A robot's battery needs a tray that hangs under the frame and opens to the rear. Datum: underside of the tray's floor, on the centre line, at the rear opening; x forward, z up.

- The battery is 284 x 150 x 84 mm, 162 wide over its lips, and weighs 5.5 kg; allow 3 g, or 160 N. It stands on the floor from x 5 to 289 and slides out rearwards.
- A foam pad, 120 x 24 mm, centred at z 43, cushions its front end.
- Rails and guides will be welded to the floor between y ±81 and ±118.
- Two hoops of 12 mm bar pass at x 115 and 233, with inner faces at y ±130 and cross bars 9 mm below the floor. Clamp blocks hold each leg with M5 screws 11 mm either side of it, at z 33.
- A closing plate screws on at the rear with M5 at y ±116, z 24 and 78.
- An M5 earth screw enters each side at x 96, z 11.
- The axle beam starts at x 336.
- Floors are sometimes wet. 200 needed yearly.

The load is small, so sheet is enough: 1.5 mm DC01, laser cut and folded into a trough. Bare DC01 would rust over wet floors, so the tray is painted once the rails and guides are welded on. It is 258 mm wide, which leaves 1 mm to each hoop, so the tray slides in between them before it is clamped. A 1 mm shim at each leg then fills the gap, so that the screws don't pull the sides outwards.

The sides are 98 mm high, above the battery's top. The front wall is 60 mm high, enough to back the pad. At the rear each side turns in as a 24 mm lip, which takes the closing plate and still leaves a mouth 210 mm wide for the 162 mm battery.

Sheet this thin holds no useful thread, so every screw has a 6.4 mm hole for a clinch nut. Four slots of 110 x 30 mm drain the floor. They end 55 mm from the centre line, which leaves whole metal where the rails and guides are welded. The sides are pierced by rows of slanted slots and one upright slit each.

The model, in CadQuery:

```python
"""Cage. The origin is on the underside of the floor, 120 mm ahead of the brief's datum; CAGE_Z, SADDLE_Z and EARTH_AT count heights from 100 mm below it."""

import cadquery as cq

CAGE_FROM, CAGE_TO, CAGE_W, CAGE_Z, CAGE_H, CAGE_T, CAGE_LIP = -120, 176, 258, 100, 98, 1.5, 24
SLOT_W, SLOT_ROWS = 4, [(20, 22), (45, 34), (72, 26)]  # height and length of each row of slanted slots
SLOT_X = [-100, -86, -72, -58, -44, 28, 42]
HOOP_X = (-5, 113)
SADDLE_PITCH = 22
SADDLE_Z = 133
EARTH_AT, SLIT_X = (-24, 111), -24  # the earth screws take an antistatic lead on the bench; 48 V needs no earth in use
RETAINER_SCREWS = [(y, z) for y in (-116, 116) for z in (24, 78)]
CLINCH = {4: (5.4, 7.9, 2), 5: (6.4, 8.7, 2)}  # shank, body, height


def flange(plane, run, length, width, t, r):
    """A sheet bent up by 90 degrees, both legs measured from the sharp corner at the plane's origin."""
    back = r + t
    return (
        cq.Workplane(plane)
        .moveTo(-run, 0)
        .lineTo(-back, 0)
        .tangentArcPoint((back, back))
        .lineTo(0, length)
        .lineTo(-t, length)
        .lineTo(-t, back)
        .tangentArcPoint((-r, -r))
        .lineTo(-run, t)
        .close()
        .extrude(width / 2, both=True)
    )


SADDLE_SCREWS = [(x + s * SADDLE_PITCH / 2, SADDLE_Z) for x in HOOP_X for s in (-1, 1)]

back = 2 * CAGE_T  # from a sharp corner to the start of the bend
middle, length = (CAGE_FROM + CAGE_TO) / 2, CAGE_TO - CAGE_FROM - 2 * back

# half the floor with its side and lip, then the other half
side = flange(cq.Plane.named("YZ", (middle, CAGE_W / 2, 0)), CAGE_W / 2, CAGE_H, length, CAGE_T, CAGE_T)
lip = flange(
    cq.Plane((CAGE_FROM, CAGE_W / 2, CAGE_H / 2 + back), (-1, 0, 0), (0, 0, 1)),
    2 * back, CAGE_LIP, CAGE_H - 2 * back, CAGE_T, CAGE_T,
)
half = side.union(lip)
end = flange(cq.Plane.named("XZ", (CAGE_TO, 0, 0)), 2 * back, 60, CAGE_W - 4 * back, CAGE_T, CAGE_T)
cage = half.union(half.mirror("XZ")).union(end)

drains = (
    cq.Workplane("XY", origin=(middle, 0, 0))
    .rarray(60, 1, 4, 1)
    .slot2D(110, 30, 90)
    .extrude(CAGE_T)
)
cage = cage.cut(drains)

# slots and screw holes through both sides
for z, long in SLOT_ROWS:
    slots = (
        cq.Workplane("XZ")
        .pushPoints([(x, z) for x in SLOT_X])
        .slot2D(long, SLOT_W, 48)
        .extrude(CAGE_W, both=True)
    )
    cage = cage.cut(slots)
slit = cq.Workplane("XZ").center(SLIT_X, 54).slot2D(70, 2, 90).extrude(CAGE_W, both=True)
screws = (
    cq.Workplane("XZ")
    .pushPoints([(x, z - CAGE_Z) for x, z in SADDLE_SCREWS + [EARTH_AT]])
    .circle(CLINCH[5][0] / 2)
    .extrude(CAGE_W, both=True)
)
retainer_screws = (
    cq.Workplane("YZ", origin=(CAGE_FROM, 0, 0))
    .pushPoints(RETAINER_SCREWS)
    .circle(CLINCH[5][0] / 2)
    .extrude(CAGE_T)
)
cage = cage.cut(slit).cut(screws).cut(retainer_screws)

result = cage
```
